The screw that holds a robot mower's wheel needs a cover that keeps out grass and looks finished, yet comes off with a screwdriver. It sits in a round recess of the wheel, 140.1 mm across at the floor and 140.8 mm at the mouth, 13 mm deep. Measured from the floor, five catches in the recess's wall, 72° apart and 9.2 mm wide, have their holding face at 3.4 mm and reach a radius of 70.9 mm. For the screwdriver, the recess's edge has a notch 4 mm wide and 2 mm deep, about midway between two catches. The screw's head is 8.5 mm across and ends at 6.2 mm, on a 15 mm washer. The cap may stand up to 8 mm proud of the wheel. It brushes past shrubs and kerbs and lives in full sun. Two go on each mower, 40,000 a year.

Sun and knocks point to ASA, injection moulded in its final colour, with no painting.

The cap is a shallow dish with a face about 2.2 mm thick. Its skirt, 139.8 mm across, centres it in the recess. But for five short lips, the edge ends 0.5 mm below the wheel's face, so grass finds no hold there, and the middle rises 4 mm above it. That leaves ample room over the screw's head.

Five tabs, 8 mm wide at their root, are freed by slits 10 mm long, so that they can bend while the rest of the skirt stays round. Each has a barb that reaches 70.6 mm and holds about 0.5 mm behind its catch, with 0.1 mm of play in height. A slope below the barb leads it in.

Square holding faces on the barbs would not release under a pull. They therefore slope at 45°, from 3.5 mm above the recess's floor at the skirt to 2.8 mm at the barb's tip, and let go once the cap has risen by 0.6 mm.

A smooth skirt would give the screwdriver nothing to lift. At the outer end of each of the face's five pockets the skirt therefore rises to a lip, 14 mm wide and 3 mm thick, whose top is 14 mm above the recess's floor, or 1 mm proud of the wheel. Its ends slope, so that grass slides over them. The lip overhangs by 1 mm a groove in the skirt's outside, which runs from the skirt's foot up to 12 mm above the recess's floor. The notch's floor is at 11 mm, so a blade 0.8 mm thick, held at about 40° to the wheel's face, gets under the lip and levers it up on the wheel's edge, in whichever of its five positions the cap sits. The groove is 12 mm wide, because the cap can turn by 1 mm each way in its catches and the notch must still lie beside it. The skirt is 1.9 mm thick and would keep only 0.3 mm where the groove is deepest, at 1.6 mm, so it is thickened inward there and keeps about 2 mm. The groove is open at its foot and needs no slide, and the face stays closed to grass.

The mould parts at the barbs, which therefore need neither slides nor stripping. The sides of slits and grooves lean by 4°, so that the steel which forms them shuts without rubbing. Five pockets shape the face.

The part in CadQuery (millimetres):

```python
"""Wheel cap. z = 0 is the middle of the tyre and z points out of the wheel; the recess's floor is at z = 7."""

import math
import cadquery as cq

THIN_FILLET = 1.2
RIB_FILLET = 0.8
TYRE_HALF = 19
RING_R = 86
CAP_R = 70
CAP_POCKET = [(29, 9), (37, 16), (80, 28)]  # one of five: (radius, half width)
CAP_FLOOR = [(0, 20.2), (39, 20.2), (63, 16.5), (75, 21)]  # (radius, z) of their floors
CAP_TURNS = range(-92, 268, 72)
CAP_TAB = 8
CAP_SLIT = 1.2
CAP_SLIT_Z = 17
CAP_SLIT_DRAFT = 4
CAP_LIP_Z = 19  # underside of the lips for a screwdriver, 1 over the floor of the wheel's notch
CAP_GROOVE = 12  # width of the groove under each lip
CAP_GATE_X = CAP_R - 0.5  # a flat on its skirt leaves 0.6 in the wheel's recess for the gate's vestige
WEB_Z = 7
CAP_INSIDE = [(CAP_R - 2.3, TYRE_HALF - 1.5), (CAP_R - 1.9, WEB_Z - 1)]  # (radius, z) of the skirt's inner face


def tan(degrees):
    return math.tan(math.radians(degrees))


def both_sides(half):
    """A closed outline from its right half."""
    return [*half, *((x, -y) for x, y in reversed(half) if y)]


def grown(points, by):
    """A closed outline moved outward."""
    corners = [cq.Vector(*p) for p in points]
    turn = math.copysign(1, sum(a.cross(b).z for a, b in zip(corners, corners[1:] + corners[:1])))
    out = []
    for a, b, c in zip(corners[-1:] + corners[:-1], corners, corners[1:] + corners[:1]):
        m, n = ((q - p).normalized().cross(cq.Vector(0, 0, turn)) for p, q in ((a, b), (b, c)))
        out.append((b + (m + n) * (by / (1 + m.dot(n)))).toTuple()[:2])
    return out


def outline(points, z, r, by):
    """A closed wire at height z with corners of radius r, moved outward."""
    wire = cq.Wire.makePolygon([cq.Vector(x, y, z) for x, y in grown(points, by)], close=True)
    face = cq.Face.makeFromWires(wire)
    return face.fillet2D(max(r + by, 0.3), face.Vertices()).outerWire()


def prism(x0, x1, y0, y1, root, tip, draft):
    """A rectangle raised from height root to height tip: true to size at its tip, wider at its root."""
    wider = 2 * (tip - root) * tan(draft)
    return (
        cq.Workplane("XY", origin=((x0 + x1) / 2, (y0 + y1) / 2, root))
        .rect(x1 - x0 + wider, y1 - y0 + wider)
        .extrude(tip - root, taper=draft)
    )


def lathe(profile):
    """An (r, z) profile turned about the z axis."""
    return cq.Workplane("XZ").polyline(profile).close().revolve(360, (0, 0), (0, 1))


def at_pockets(shape, offset=0.0):
    """Five copies of a shape, one at each pocket, turned further by offset."""
    return cq.Workplane("XY").newObject(
        [shape.val().rotate(cq.Vector(0, 0, 0), cq.Vector(0, 0, 1), turn + offset) for turn in CAP_TURNS]
    )


def between_pockets(shape):
    return at_pockets(shape, CAP_TURNS.step / 2)


def rib_fillet(inner, outer):
    """Start, middle and end, as (r, z), of the arc between a pocket's underside and the skirt."""
    a, b, top, bottom = (cq.Vector(*p) for p in (inner, outer, *CAP_INSIDE))
    under, down = b - a, bottom - top
    corner = a + under * ((top - a).cross(down).z / under.cross(down).z)
    u, v = (a - corner).normalized(), down.normalized()
    half = math.acos(u.dot(v)) / 2
    setback = RIB_FILLET / math.tan(half)
    middle = corner + (u + v).normalized() * (RIB_FILLET / math.sin(half) - RIB_FILLET)
    return [p.toTuple()[:2] for p in (corner + u * setback, middle, corner + v * setback)]


def cap_pocket(wall=0.0):
    """A pocket, or with a wall the pocket and its wall, rounded where its underside meets the skirt."""
    shape, low = both_sides(CAP_POCKET), TYRE_HALF - 4 - wall
    sides = cq.Solid.makeLoft(
        [outline(shape, low, 4, 0.8 * wall - 3), outline(shape, low + 12, 4, 0.8 * wall + 1.5)], True
    )
    floor = [(r, z - wall) for r, z in CAP_FLOOR]
    below = cq.Workplane("XZ").moveTo(*floor[0]).lineTo(*floor[1]).lineTo(*floor[2])
    if wall:
        start, middle, end = rib_fillet(*floor[2:])
        below = below.lineTo(*start).threePointArc(middle, end)
    else:
        end = floor[3]
        below = below.lineTo(*end)
    below = (
        below.lineTo(RING_R + 5, end[1])
        .lineTo(RING_R + 5, 0)
        .lineTo(0, 0)
        .close()
        .revolve(360, (0, 0), (0, 1))
        .rotate((0, 0, 0), (0, 0, 1), 180)
    )
    return cq.Workplane(obj=sides).cut(below)


def cap_slit(side):
    y0, y1 = sorted((side * CAP_TAB / 2, side * (CAP_TAB / 2 + CAP_SLIT)))
    return prism(CAP_R - 4, CAP_R + 2, y0, y1, WEB_Z - 1, CAP_SLIT_Z, CAP_SLIT_DRAFT)


def cap_lip():
    """A lip at a pocket's outer end, with a thicker skirt under it."""
    top = CAP_LIP_Z + 2
    ring = lathe([(CAP_R - 3.6, WEB_Z), (CAP_R - 3.8, CAP_SLIT_Z), (CAP_R - 3.7, top),
                  (CAP_R - 0.6, top), (CAP_R - 0.5, CAP_SLIT_Z), (CAP_R - 1.2, WEB_Z)])
    width = [(9, WEB_Z - 1), (9.2, CAP_SLIT_Z), (6.5, top + 1)]
    return ring.intersect(
        cq.Workplane("YZ")
        .polyline([*width, *((-y, z) for y, z in reversed(width))])
        .close()
        .extrude(RING_R)
    )


def cap_groove():
    """The groove under a lip for a screwdriver's blade."""
    behind = lathe([(0, WEB_Z - 2), (CAP_R - 1.8, WEB_Z - 2), (CAP_R - 1.5, CAP_LIP_Z + 1), (0, CAP_LIP_Z + 1)])
    return prism(
        CAP_R - 4, CAP_R + 2, -CAP_GROOVE / 2, CAP_GROOVE / 2, WEB_Z - 1, CAP_LIP_Z, CAP_SLIT_DRAFT
    ).cut(behind)


edge, crown, foot = TYRE_HALF + 0.5, TYRE_HALF + 5, WEB_Z
cap = lathe([(0, crown), (15, crown), (15.3, crown - 0.6), (16.3, crown - 0.6), (16.6, crown), (40, crown - 0.6),
             (CAP_R - 0.4, edge), (CAP_R - 0.1, foot + 3.3), (CAP_R - 0.1, foot + 2.2), (CAP_R - 0.7, foot), (0, foot)])
gate_flat = (
    cq.Workplane("XZ")
    .polyline([(CAP_GATE_X, 0), (CAP_GATE_X, foot + 3.3), (CAP_GATE_X - 0.15, crown), (RING_R, crown), (RING_R, 0)])
    .close()
    .extrude(300, both=True)
)
cap = cap.cut(gate_flat, clean=False)

# Five slit tabs, each with a barb whose holding face slopes at 45 degrees, so that it lets go when the cap is prised up
barb = lathe([(CAP_R - 1, foot), (CAP_R - 0.6, foot), (CAP_R + 0.6, foot + 2.2), (CAP_R + 0.6, foot + 2.8),
              (CAP_R - 0.2, foot + 3.6), (CAP_R - 1, foot + 3.6)])
barb = barb.intersect(cq.Workplane("XY").box(RING_R, CAP_TAB + 1, edge, centered=(False, True, False)))
cap = cap.union(between_pockets(barb), clean=False)

room = (
    lathe([(0, crown - 2.2), (40, crown - 2.8), *CAP_INSIDE, (0, foot - 1)])
    .edges(cq.selectors.NearestToPointSelector((0, 0, edge - 2)))
    .fillet(THIN_FILLET)
    .rotate((0, 0, 0), (0, 0, 1), CAP_TURNS[1] + CAP_TURNS.step / 2)
    .cut(at_pockets(cap_pocket(2)), clean=False)
)
cap = (
    cap.cut(room, clean=False)
    .cut(at_pockets(cap_pocket()), clean=False)
    .cut(between_pockets(cap_slit(-1)), clean=False)
    .cut(between_pockets(cap_slit(1)))
)

# Lips for a screwdriver, over grooves that are open at the skirt's foot
cap = cap.union(at_pockets(cap_lip()), clean=False).cut(at_pockets(cap_groove()), clean=False)

result = cap
```
